This is the fixed bottom member of a telescopic floodlight mast used outdoors; heights are from its foot, and 50,000 are needed a year. The foot stands in a socket of 38.3 mm bore, held by a radial M6 screw at 22 mm; a leg hub of 38.6 mm bore slides above it and is clamped on the screw's side through a curved plastic pad backed by a 29 × 17 mm steel plate, with up to 2,000 N, and the user must see when the hub's rim has come down to 282 mm. In the mouth, at 545 mm, sits a lock sleeve with a 36.1 mm spigot, ribs 36.5 mm across, two opposed 6.2 mm pips 6.3 mm down in line with the screw, and two keys 4.7 mm wide and 8 mm long at right angles to them, which bring in 3 N m; a 36.1 mm guide ring slides inside, and the mast bends with 5.2 N m.

The socket and the spigot leave room for a thin wall only, so I take welded S235 tube, 38 × 0.8 mm, with the inside weld bead scarfed because the guide ring has 0.15 mm a side. Bending is small: through the 3 mm hole described below, 5,200 / 790 mm³ = 7 MPa. Powder coat of 0.07 mm brings the outside to 38.14 mm, which still leaves 0.23 mm a side in the hub and 0.08 mm in the socket.

The tube is sawn and drilled in a jig before coating. The pip holes are 7 mm, so that 6.2 mm pips still enter after coating. Two notches, 5 mm wide and 8.5 mm deep, take the keys. Their floors lie on one arc of 40 mm radius, so a single plunge of a disc cutter can form both. The screw gets a 6.6 mm hole. A 3 mm hole at 282 mm, on the clamp's side, shows above the hub when that is low enough.

The clamp is the hard case for this wall. A 2,000 N turn may leave a slight dent, which has to be tested.

The model, in FreeCAD:

```python
"""Lower tube."""

from math import cos, radians, sin, sqrt
import FreeCAD as App
import Part
from FreeCAD import Vector

M6_HOLE = 6.6
LOWER_D = 38
LOWER_L = 545
TUBE_WALL = 0.8
PIP_HOLE = 7
PIP_DROP = 6.3
NOTCH_W = 5
NOTCH_L = 8.5
NOTCH_R = 40
HUB_TOP = 31
HUB_PIVOT = 42
CUP_FLOOR = 3
CUP_LOW = -10
CUP_PIVOT = 34
CUP_BOSS_Z = 15
WIDE_ANGLE, SIGHT_D = 55, 3  # with the legs this many degrees from the mast, or more, a sight hole appears above the hub
KNEE_OUT, KNEE_DOWN = 6.5, 230  # the brace's rivet
BRACE_L = 232


def knee(angle):
    """With the legs at this angle: the brace's reach and rise, and the hub's pivot above the socket's."""
    s, c = sin(radians(angle)), cos(radians(angle))
    reach = HUB_PIVOT + KNEE_DOWN * s + KNEE_OUT * c - CUP_PIVOT
    rise = sqrt(BRACE_L**2 - reach**2)
    return reach, rise, rise + KNEE_DOWN * c - KNEE_OUT * s


LOWER_HOLES = [(CUP_BOSS_Z - CUP_LOW - CUP_FLOOR, M6_HOLE, [-1]), (LOWER_L - PIP_DROP, PIP_HOLE, [-1, 1]),
               (round(knee(WIDE_ANGLE)[2] + HUB_TOP - CUP_LOW - CUP_FLOOR), SIGHT_D, [-1])]


def notch_centre(d):
    """How far beyond a tube's mouth the arc through both notches' floors has its centre."""
    return sqrt(NOTCH_R**2 - (d / 2) ** 2) - NOTCH_L


d = LOWER_D
length = LOWER_L
holes = LOWER_HOLES

tube = Part.makeCylinder(d / 2, length).cut(Part.makeCylinder(d / 2 - TUBE_WALL, length))
for z, hole, sides in holes:
    for side in sides:
        tube = tube.cut(Part.makeCylinder(hole / 2, d, Vector(0, 0, z), Vector(side, 0, 0)))

# both notches for the lock sleeve's keys
notch = Part.makeCylinder(
    NOTCH_R,
    NOTCH_W,
    Vector(-NOTCH_W / 2, 0, length + notch_centre(d)),
    Vector(1, 0, 0),
)
tube = tube.cut(notch)

result = tube
Part.show(result)
```
